Design the piece that joins a 28 mm square (NEMA 11) motor to a stage's bearing bracket; 1,000 a year. The motor has a 22 mm pilot up to 2 mm high, M2.5 threads on a 23 mm square and a shaft 15 mm long. The bracket's end face has, from the shaft axis in y and z, M2.5 screw places at (±16.5, 4) and (±16.5, −7) and 2.5 mm dowels at (±12, −5.5); it spans z = −10.5 to 7.5. Inside the bracket, in a 15.7 mm bore, another shaft ends 10.6 mm from that face, and the two shafts mustn't touch. Screw heads on a moving table pass beside the piece, 21.5 mm from the axis. The motor must come off together with it, from the motor's side. A hand may press 100 N up or down on the motor's end, 32 mm beyond its mounting face.

Thickness follows from the shafts. The motor's reaches 15 mm, and only 10.6 mm is free inside the bracket, so the plate must exceed 4.4 mm. At 5 mm the shaft ends stand 0.6 mm apart.

The width is 40 mm, which leaves 1.5 mm to the passing screw heads. The bracket screws' 4.8 mm counterbores begin 14.1 mm from the axis, just outside the motor's 14 mm, so a key reaches them with the motor in place.

The motor's own screws come from the bracket's side. Their heads are countersunk 0.2 mm below the face, because the lower pair lies partly under the bracket.

A 22.04 × 2.3 mm seat centres the pilot. I mill it in one set-up with the dowel holes, from 6061-T6, so that the shafts line up. The hand load makes 100 × 37 mm = 3.7 N m, about 120 N on the worst screw at this joint.

The model, in CadQuery:

```python
"""Motor flange."""

import cadquery as cq

CLEARANCE = {2: 2.2, 2.5: 2.8, 3: 3.4, 4: 4.5}
SUNK = 0.2                  # a countersunk head lies so far under a face that bears
DOWEL_D = 2.5
DOWEL_SLIP = 0.03
MOTOR_HEAD = 4
LEAD_IN = 0.3
CAVITY_D = 15.7             # the same as the bracket's bore
FLANGE_SCREW_Y = 16.5
UPPER_SCREWS = [(i * FLANGE_SCREW_Y, 4) for i in (-1, 1)]
THROUGH_SCREWS = [(i * FLANGE_SCREW_Y, -7) for i in (-1, 1)]  # they pass through the bracket to threads in the stage's base behind it
FLANGE_SCREWS = UPPER_SCREWS + THROUGH_SCREWS
FLANGE_DOWELS = [(y, -5.5) for y in (-12, 12)]
M25_BORE = 4.8
FLANGE_T, FLANGE_W, FLANGE_CHAMFER = 5, 40, 2
FLANGE_SEAT = 2.7
MOTOR_SIDE = 28
MOTOR_SCREWS = 23
PILOT_D = 22
PILOT_PLAY, PILOT_DEPTH = 0.04, 2.3             # takes a pilot 2 high as well

front = cq.Workplane("YZ", origin=(FLANGE_T, 0, 0))
back = cq.Workplane("ZY")

flange = (
    cq.Workplane("YZ")
    .rect(FLANGE_W, MOTOR_SIDE)
    .extrude(FLANGE_T)
    .edges("|X")
    .chamfer(FLANGE_CHAMFER)
    .copyWorkplane(front)
    .circle(CAVITY_D / 2)
    .cutBlind(-FLANGE_T)
    .copyWorkplane(front)
    .pushPoints(FLANGE_DOWELS)
    .hole(DOWEL_D + DOWEL_SLIP)
)

# takes the pilot of a 28 mm frame
flange = (
    flange.copyWorkplane(front)
    .circle((PILOT_D + PILOT_PLAY) / 2)
    .cutBlind(-PILOT_DEPTH)
    .faces(">X")
    .edges("%CIRCLE")
    .edges(cq.selectors.RadiusNthSelector(-1))
    .chamfer(LEAD_IN)
)

flange = (
    flange.copyWorkplane(front)
    .pushPoints(FLANGE_SCREWS)
    .cboreHole(CLEARANCE[2.5], M25_BORE, FLANGE_SEAT)
    .copyWorkplane(back)
    .rarray(MOTOR_SCREWS, MOTOR_SCREWS, 2, 2)
    .cskHole(CLEARANCE[2.5], MOTOR_HEAD + 2 * SUNK, 90)
)

result = flange
```
